Eight stationary coils in series magnetise the exciter of a brushless alternator; together they get 3 A at about 40 V from the regulator, and each must give 690 ampere-turns. Each sits on a pole 30 mm wide and 45 mm long, lined with 0.25 mm paper on its flanks and 1.5 mm board on its ends, in the space between the pole's shoe, whose lined back lies 90.75 mm from the shaft axis, and the round yoke, lined to a radius of 108.75 mm. Poles follow every 45°, the machine shakes with a diesel engine, and 3,200 coils are needed a year.

690 ampere-turns at 3 A means 230 turns. I wind them on the lined pole from 0.8 mm enamelled copper wire and bond them with varnish, so that they can't chafe as the engine shakes.

- **Current:** 3 / 0.503 mm² = 6 A/mm².
- **Voltage, not met when hot:** a mean turn is 199 mm, so the eight coils hold 367 m of wire. That is 12.6 Ω and 38 V at 20 °C, but 16.5 Ω and 50 V at 100 °C. At 40 V the hot coils get 2.4 A and give some 560 ampere-turns, 19 % too few. Thicker wire has no room in this section, so before coils are made the regulator must be made to hold 3 A at 55 V, which is enough up to about 130 °C. Its supply, a winding of 55 V AC, can stay: a bridge alone makes only 0.9 x 55 - 2 = 47 V of it, but a smoothing capacitor behind the bridge charges to as much as 1.41 x 55 - 2 = 76 V, so the regulator needs that capacitor.
- **Section:** 12 mm of build and 14.25 mm of height give 171 mm². The copper fills 230 x 0.503 / 171 = 68 %, which asks for neat layers.
- **Fit under the yoke:** the coil ends 105 mm from the axis and is 54.5 mm wide, so its outer corners lie at √(27.25² + 105²) = 108.5 mm. The lined yoke is at 108.75 mm; more height at this width would foul it.
- **Eye, 52 x 30.5 mm:** it fits the lined flanks. At each end it stands 2 mm off the board, so that the wire's 2 mm corner radius clears the pole's square corners. Taut wire won't keep that distance by itself, and nothing fills it yet: before winding, each end board needs a strip of the same board glued on, 2 mm thick, 30.5 mm wide and 14.25 mm high, with its two outer upright edges rounded to 2 mm.
- **Edge:** the eye has a 0.5 mm chamfer next to the shoe, where the liner is creased.

The model below is of the coil alone and doesn't yet include either change: it lacks the strips on the end boards, and the regulator's 55 V output and smoothing capacitor.

CAD program (CadQuery, mm):

```python
"""Exciter coil."""

import cadquery as cq

SLOT_LINER_T = 0.25
EXCITER_X = (668, 713)
EXCITER_GAP_D = 171
EXCITER_POLE_W = 30
EXCITER_SHOE_SEAT = EXCITER_GAP_D / 2 + 5
END_SHEET_T = 1.5
EXCITER_BUILD = 12
EXCITER_EYE_R = 2

EXCITER_COIL_R = (EXCITER_SHOE_SEAT + SLOT_LINER_T, 105)
EXCITER_LINED_L = EXCITER_X[1] - EXCITER_X[0] + 2 * END_SHEET_T
EXCITER_EYE = (EXCITER_LINED_L + 2 * EXCITER_EYE_R, EXCITER_POLE_W + 2 * SLOT_LINER_T)

low, high = EXCITER_COIL_R
length, width = EXCITER_EYE

eye = (
    cq.Workplane("XY", origin=(0, 0, low))
    .rect(length, width)
    .extrude(high - low)
    .edges("|Z")
    .fillet(EXCITER_EYE_R)
)

result = (
    cq.Workplane("XY", origin=(0, 0, low))
    .rect(length + 2 * EXCITER_BUILD, width + 2 * EXCITER_BUILD)
    .extrude(high - low)
    .edges("|Z")
    .fillet(EXCITER_EYE_R + EXCITER_BUILD)
    .cut(eye)
    .faces("<Z")
    .edges(
        cq.selectors.BoxSelector(
            (-length / 2 - 1, -width / 2 - 1, low - 1),
            (length / 2 + 1, width / 2 + 1, low + 1),
        )
    )
    .chamfer(0.5)
)
```
